Please design the panel that closes the back of the rover's body, 438 mm wide and 294 mm high. Positions are across from the middle (right is plus, seen from behind) and up from the lower edge.

- Frame nuts: M4 at ±60 and ±185, 284 up, and at ±185, 11.5 up; M5 at 5, 11.5 up.
- Arm bracket, screwed through you into the frame's posts: M5 at -180 and -132, 184 and 214 up. Its cable seal needs a 22 mm hole at -156, 156 up.
- Main switch at 160, 214 up: 25 mm boss, M4 at ±22 across.
- Charge socket M8 at 160 and start button M12 at 186, both 164 up.
- Radio receiver at 165: M4 at 44 and 124 up.

The battery, 140 wide and 62 high, lies centred with its underside 22 up. It lifts 2 mm and slides out past you. Fuses up to 135 must be reachable. A removable hatch keeps out sand and rain. Two a year.

The posts carry the arm and the panel is only clamped between, so 1 mm 5052 sheet is enough. It is cut flat by laser and painted; nothing needs a bend.

One window, 190 × 226 mm with 6 mm corners, serves both battery and fuses. It leaves 20 mm beside the battery on one side and 30 mm on the other. Its sill is 23 mm up, so the battery clears it once lifted by 2 mm.

The hatch needs threads round the window, and 1 mm of sheet holds little more than one turn of M5. Seven 7.1 mm holes therefore take rivet nuts, their centres 11.5 mm outside the window's edge. The eighth screw, under the sill, passes through a 5.5 mm hole into the frame's own nut.

Screws get clearance holes of 4.5 and 5.5 mm. Switch, socket and button have round holes of 26, 8.2 and 12.2 mm.

The part in CadQuery (millimetres):

```python
"""Rear panel. It stays on the frame, with the main switch, start button, remote receiver and charge socket. Fuses and plugs are reached through its window, and the battery slides out there. Drawn as seen from behind; y is the height above the ground, and the panel's lower edge lies at y = 166."""

import cadquery as cq

CLEAR = {3: 3.4, 4: 4.5, 5: 5.5, 6: 6.6, 8: 9, 10: 11}  # ISO 273 clearance holes
RIVET_NUT = {4: (6, 9, 0.8, 8), 5: (7, 10, 1, 9)}  # body, flange, its height, length as set
RIVET_HOLE = {d: size[0] + 0.1 for d, size in RIVET_NUT.items()}
BODY_W = 440
BODY_Z0, BODY_Z1 = 166, 460  # underside of the floor, underside of the deck
PROFILE = 20
PANEL_T = 1
FLOOR_T = 1.5
FRAME_W = BODY_W - 2 * PANEL_T
RAIL_Z0, RAIL_Z1 = BODY_Z0 + FLOOR_T + PROFILE / 2, BODY_Z1 - PROFILE / 2
WINDOW_Y = (-90, 100)
WINDOW_Z = (189, 415)
END_SCREW_Y = (-185, -60, 60, 185)
ENTRY_HOLE = 22
ARM_AT = (283, -156)
ARM_POST_PITCH = 48  # two posts take the yaw torque as a couple, and leave 28 between them for the cable entry
ARM_POST_Y = [ARM_AT[1] + a * ARM_POST_PITCH / 2 for a in (-1, 1)]
ARM_SCREW_Z, ARM_CABLE_Z = (350, 380), 322
MAIN_SWITCH_AT, MAIN_SWITCH_SCREW = (160, 380), 22
CHARGE_AT, JACK = (160, 330), (8, 13)  # thread and length of the 5.5 x 2.1 socket
REMOTE_AT = (165, 250)
REMOTE_SCREW = 40
START_AT, START_BUTTON = (186, 330), (12, 18)  # thread and length
PANEL_H, PANEL_AT = BODY_Z1 - BODY_Z0, (0, (BODY_Z0 + BODY_Z1) / 2)
END_SCREWS = [(y, RAIL_Z1) for y in END_SCREW_Y] + [(y, RAIL_Z0) for y in (END_SCREW_Y[0], END_SCREW_Y[-1])]
ARM_SCREWS = [(y, z) for y in ARM_POST_Y for z in ARM_SCREW_Z]
ARM_HOLE = (ARM_AT[1], ARM_CABLE_Z)
WINDOW = (WINDOW_Y[1] - WINDOW_Y[0], WINDOW_Z[1] - WINDOW_Z[0], (sum(WINDOW_Y) / 2, sum(WINDOW_Z) / 2))
HATCH_INSET = WINDOW_Z[0] - RAIL_Z0  # from the window's edge to the screws
HATCH_NUTS = [(y + a * HATCH_INSET, z) for a, y in zip((-1, 1), WINDOW_Y) for z in (WINDOW_Z[0] + 10, WINDOW[2][1], WINDOW_Z[1] - 10)] + [(WINDOW[2][0], WINDOW_Z[1] + HATCH_INSET)]
HATCH_SILL = (WINDOW[2][0], RAIL_Z0)  # this screw goes into the rail
REMOTE_SCREWS = [(REMOTE_AT[0], REMOTE_AT[1] + a * REMOTE_SCREW) for a in (-1, 1)]
MAIN_SWITCH_SCREWS = [(MAIN_SWITCH_AT[0] + a * MAIN_SWITCH_SCREW, MAIN_SWITCH_AT[1]) for a in (-1, 1)]
length = FRAME_W
width = PANEL_H
thickness = PANEL_T
holes = [
        (CLEAR[4], END_SCREWS + MAIN_SWITCH_SCREWS + REMOTE_SCREWS), (CLEAR[5], ARM_SCREWS + [HATCH_SILL]), (ENTRY_HOLE, [ARM_HOLE]),
        (RIVET_HOLE[5], HATCH_NUTS), (26, [MAIN_SWITCH_AT]), (JACK[0] + 0.2, [CHARGE_AT]), (START_BUTTON[0] + 0.2, [START_AT])]
at = PANEL_AT
corner = 2
windows = [WINDOW]

part = cq.Workplane("XY").center(*at).rect(length, width).extrude(thickness).edges("|Z").fillet(corner)
for d, points in holes:
    part = part.cut(cq.Workplane("XY").pushPoints(points).circle(d / 2).extrude(thickness))
for *size, middle in windows:
    part = part.cut(cq.Workplane("XY").center(*middle).rect(*size).extrude(thickness).edges("|Z").fillet(6))

result = part
```
